The left end of a cabinet is closed below deck level by this cover. Another machine stands directly against it, so once the line is installed it can be reached from inside only.
- Opening 1,260 wide between corner covers and 854 high between two steel rails. The rails are 80 deep, with their outer faces in the cabinet's end face.
- The welded opening may be up to 2 out in height.
- Fixing points in both rails: vertical M5 threads, 27 behind the end face, at the middle and 550 to either side.
- Nothing may stand out beyond the end face, and the face has no openings.
- Behind it lies the electrical compartment, with 230 V. An earth strap from the frame ends on an M5 stud, 12 long, on the cover's inside: 90 above the bottom rail and 500 from the middle, toward the cabinet's front.
- It is seldom removed. Quantity: 120 a year.

Screws through the face would stand proud and could not be reached, so the fixing has to sit inside. I fold a pan from 1.5 mm DC01 with flanges 40 deep on all sides. The lower flange stands on the bottom rail, and the upper one hangs under the top rail. Each has three 5.5 holes, 27 behind the face, which puts their centres 13 from the flange's edge.

The pan is 1,256 x 850. It leaves 2 at each side, and a gap of 4 at the top that is shimmed at the screws. A pan cut to the full height would jam in a frame welded slightly low. One of 852 would still jam at the limit: an opening 2 low is 852, as high as the pan, and the coat on its two flanges adds about 0.2. At 850 the gap at the top is 2 to 6 before the coat, with shims to suit and M5 x 12 screws.

The deep flanges also stiffen a large thin face. At about 14 kg it needs no ribs. Corners stay open, and the outside is left plain for the neighbouring machine. It is laser cut and folded, the earth stud is welded on, and it is powder coated with the stud and its seat masked. The stud is a bought part, which the program leaves out.

CAD program (FreeCAD, mm):

```python
"""End panel."""

import math
import FreeCAD as App
import Part
from FreeCAD import Vector

DEPTH = 1520
CORNER = 130
SKIN = 1.5
FACE_Y = DEPTH / 2
SPAN_Y = FACE_Y - CORNER
SILL_Z, SILL_H = 106, 90
DECK_Z, MID_H = 1100, 50  # top and height of the middle rails
PAN_GAP = 2  # at each side
TOP_GAP = 4  # shimmed at the screws; the welded opening may be 2 low
WALL_PAN_DEPTH = 40
CLEAR = {3: 3.4, 4: 4.5, 5: 5.5, 6: 6.6, 8: 9, 10: 11}  # ISO 273
X, Y, Z = Vector(1, 0, 0), Vector(0, 1, 0), Vector(0, 0, 1)


def flange(at, outward, length, leg, thick):
    """A flange that rises from the edge of a sheet on z = 0: a bend with one thickness of radius inside, and a straight leg."""
    along = outward.cross(Z) * length

    def point(out, up):
        return at - along * 0.5 + outward * out + Z * up

    def bend(radius):
        middle = radius * math.sqrt(0.5)
        return Part.Arc(
            point(0, 2 * thick - radius),
            point(middle, 2 * thick - middle),
            point(radius, 2 * thick),
        ).toShape()

    top = 2 * thick + leg
    outline = Part.Wire([
        bend(2 * thick),
        Part.makeLine(point(2 * thick, 2 * thick), point(2 * thick, top)),
        Part.makeLine(point(2 * thick, top), point(thick, top)),
        Part.makeLine(point(thick, top), point(thick, 2 * thick)),
        bend(thick),
        Part.makeLine(point(0, thick), point(0, 0)),
    ])
    return Part.Face(outline).extrude(along)


def pan(length, wide, deep, thick=SKIN, holes=()):
    """A folded pan with open corners; its face lies on z = 0."""
    flat = Vector(length - 4 * thick, wide - 4 * thick, 0)
    sheet = Part.makeBox(flat.x, flat.y, thick, Vector(-flat.x / 2, -flat.y / 2, 0))
    flanges = []
    for way in (X, -X, Y, -Y):
        edge = flat.y if way.x else flat.x
        at = Vector(way.x * flat.x / 2, way.y * flat.y / 2, 0)
        flanges.append(flange(at, way, edge - 2 * thick, deep - 2 * thick, thick))
    piece = sheet.multiFuse(flanges).removeSplitter()
    return piece.cut(Part.makeCompound(list(holes)))


SILL_TOP, MID_LOW = SILL_Z + SILL_H, DECK_Z - MID_H
LOWER_H = MID_LOW - SILL_TOP
LOWER_PAN_H = LOWER_H - TOP_GAP
END_PANEL = (2 * (SPAN_Y - PAN_GAP), LOWER_PAN_H)


def pan_screws(high, xs):
    """On the inside of a pan's upper (1) and lower (-1) flange."""
    return {side: [Vector(x, side * (high / 2 - SKIN), WALL_PAN_DEPTH - 13) for x in xs] for side in (-1, 1)}


END_PANEL_SCREWS = pan_screws(LOWER_PAN_H, (-550, 0, 550))


def flange_holes(screws):
    return [Part.makeCylinder(CLEAR[5] / 2, SKIN, at, Y * side) for side in (-1, 1) for at in screws[side]]


result = pan(*END_PANEL, WALL_PAN_DEPTH, holes=flange_holes(END_PANEL_SCREWS))
Part.show(result)
```
